- The part ties the closed end of a bellows to the cloth over a fingertip, and covers it.
- Datum: the bellows' axis, 12.5 mm above the cloth, +y toward the fingertip.
- Bellows end: a soft bead 14 mm across from y = -2 to 0.8, behind a waist 7.5 mm across. The last fold ends near y = -4. The end is fitted from the side.
- Cloth: 2 mm thick, squeezed to 1.3 mm, ending 18 mm past y = 0 on a finger.
- Beneath it lies a 1.2 mm plate, 18 x 7.5 mm, with two 2.6 mm holes 10 mm apart and 4.4 mm countersinks, 0.8 mm deep. Its place along y is free.
- Push: 15 N toward +y. Pull on the bead: 11 N toward -y.
- The fingertips rub against each other and the palm.
- Needed: 150,000 a year.

The bellows both pushes and pulls, so a wall has to stand between its last fold and its bead. That rear wall is 1.7 mm thick. A 7.6 mm slot in it takes the waist, and the bead bears on the wall around the slot, where the notch for the bead leaves 1.3 to 1.6 mm. The side has a notch 12.5 mm high; the 14 mm bead snaps through it and cannot slip back out by itself.

I mould the cap in PA6, hollow and open toward the cloth. Two pillars in the front corners carry 2.4 mm studs at y = 3.8, clear of the bead. The push tips the cap over its front edge at y = 6.5: 15 x 12.5 / 2.7 = 69 N, or about 8 MPa in each stud, which nylon carries easily.

The cap is 19 mm wide and 10.6 mm long at its foot, shorter at its crown. A bowed end face with 0.8 mm rounded edges slides over other fingers.

The model, in build123d:

```python
"""Tip cap. The last fold pushes on its rear wall, and the bead pulls on it."""

import math
from build123d import *

BEAD_R = 7
BEAD_FACES = (-2, 0.8)
WAIST_R = 3.75  # behind the bead, where the bellows passes the cap's wall
AXIS_HEIGHT = 12.5  # the bellows' axis above the cloth
CLIP_LENGTH = 7.5
CLIP_R = 8.4
EYE_PLAY = 0.05
PLATE, PLATE_SINK = (18, CLIP_LENGTH, 1.2), 0.7  # each foot is staked to a plate, which is drawn so far into the cloth
STUD_D, STUD_PITCH, STUD_HOLE, STUD_HEAD = 2.4, 10, 2.6, (4.4, 0.8)  # the head fills a countersink: across, deep
ARCH_R = 9.5
CAP_WIDTH, CAP_R, CAP_FOOT, CAP_CROWN, CAP_BULGE, CAP_EDGE = 19, 9, 6.5, 3.2, 0.8, 0.8
CAP_WALL, CAP_STUDS, CAP_CATCH = 1.7, 3.8, 0.75
DRAFT = 1
CLOTH = 2


def point(place, x=0, y=0, z=0):
    return (place * Pos(x, y, z)).position


def way(place, x=0, y=0, z=0):
    return point(place, x, y, z) - place.position


TO_Z = Rot(90, 0, 0)


def across(y):
    """A sketch plane square to a finger or tube: x to the right, y up, its normal toward -Y."""
    return Plane.XZ.offset(-y)


def spun(points, axis=Axis.Y):
    """The solid of revolution of an outline in the XY plane."""
    with BuildPart() as part:
        with BuildSketch():
            with BuildLine():
                Polyline(points, close=True)
            make_face()
        revolve(axis=axis)
    return part.part


PLATE_TOP = PLATE_SINK - CLOTH - AXIS_HEIGHT


def stud_end(staked, under):
    """The outline of a stud's end. As moulded it stands out of the face under by the volume of its head; a hot punch stakes it flush."""
    r, hole, head, deep = STUD_D / 2, STUD_HOLE / 2, STUD_HEAD[0] / 2, STUD_HEAD[1]
    tip = under + deep - deep * (hole ** 2 + hole * head + head ** 2) / (3 * r ** 2)
    return [(r, under + deep), (hole, under + deep), (head, under), (0, under)] if staked else [(r, tip + 0.2), (r - 0.3, tip - 0.1), (0, tip - 0.1)]


def studs(staked, y=0):
    """A foot's two studs, which pass cloth and plate."""
    stud = TO_Z * spun([(0, 0.2 - AXIS_HEIGHT), (STUD_D / 2 + 0.5, 0.2 - AXIS_HEIGHT), (STUD_D / 2 + 0.03, -AXIS_HEIGHT - 0.3), *stud_end(staked, PLATE_TOP - PLATE[2])])
    return [Pos(s * STUD_PITCH / 2, y) * stud for s in (-1, 1)]


def arch(y, half, r, corner=0):
    """The cap's outline, square to the bellows' axis."""
    with BuildSketch(across(y)) as sketch:
        with BuildLine():
            Polyline((-r, 0), (-half, -AXIS_HEIGHT), (half, -AXIS_HEIGHT), (r, 0))
            TangentArc((r, 0), (-r, 0), tangent=(r - half, AXIS_HEIGHT))
        make_face()
        if corner:
            fillet(sketch.vertices().group_by(Axis.Y)[0], corner)
    return sketch.sketch


def cap_block(inset, rear, foot, crown):
    """An arch from a drafted rear face to a bowed end face that leans back from foot to crown."""
    outline, lean = arch(CAP_FOOT + 2, CAP_WIDTH / 2 - inset, CAP_R - inset), (AXIS_HEIGHT + CAP_R) * math.tan(math.radians(DRAFT))
    with BuildPart() as part:
        extrude(outline, 2 * CAP_FOOT, dir=(0, -1, 0))
        with BuildSketch(Plane.YZ):
            with BuildLine():
                Polyline((crown, CAP_R + 0.5), (rear + lean, CAP_R + 0.5), (rear, -AXIS_HEIGHT), (foot, -AXIS_HEIGHT))
                SagittaArc((crown, CAP_R + 0.5), (foot, -AXIS_HEIGHT), CAP_BULGE)
            make_face()
        extrude(amount=CAP_WIDTH, both=True, mode=Mode.INTERSECT)
        if not inset:
            end = part.faces().sort_by(Axis.Y)[-1]
            fillet([e for e in end.edges() if e.center().Z > 1 - AXIS_HEIGHT], CAP_EDGE)
    return part.part


CAP_SEAT = BEAD_FACES[0] - 0.1  # the inner face of the cap's rear wall


def cap_room():
    """The room for the bead, open toward the cloth; two pillars in its front corners carry the studs."""
    room = cap_block(CAP_WALL, CAP_SEAT - 0.3, CAP_FOOT - CAP_WALL, CAP_CROWN - CAP_WALL)
    with BuildPart() as part:
        add(room)
        with BuildSketch(Plane.XY.offset(-AXIS_HEIGHT)):
            with Locations((STUD_PITCH / 2 - 1.7, CAP_STUDS - 1.7)):
                Rectangle(CAP_FOOT, CAP_FOOT, align=Align.MIN)
            mirror(about=Plane.YZ)
        extrude(amount=AXIS_HEIGHT + CAP_R, taper=-DRAFT, mode=Mode.SUBTRACT)
    return part.part


def cap_notch():
    """The way in from the side: the waist slides into it, and the bead snaps through it."""
    with BuildPart() as part:
        for r, rear in ((BEAD_R - CAP_CATCH, CAP_SEAT - 0.3), (WAIST_R + EYE_PLAY, -CLIP_LENGTH)):
            with BuildSketch(across(BEAD_FACES[1] + 0.3)):
                with BuildLine():
                    Polyline((0, r), (-3 * ARCH_R, r + 0.4), (-3 * ARCH_R, -r - 0.4), (0, -r))
                    ThreePointArc((0, -r), (r, 0), (0, r))
                make_face()
            extrude(amount=2 * CLIP_LENGTH)
            split(bisect_by=Plane((0, rear, 0), z_dir=way(Rot(0, 0, DRAFT), y=1)))
    return part.part


staked = True  # the cap as fitted, its studs staked into the plate; False gives it as moulded

rear = -CLIP_LENGTH / 2 - (AXIS_HEIGHT + CLIP_R) * math.tan(math.radians(DRAFT))
body, hollows, pins = cap_block(0, rear, CAP_FOOT, CAP_CROWN), [cap_room(), cap_notch()], studs(staked, CAP_STUDS)
with BuildPart() as part:
    add(body)
    add(hollows, mode=Mode.SUBTRACT)
    add(pins)

result = part.part
```
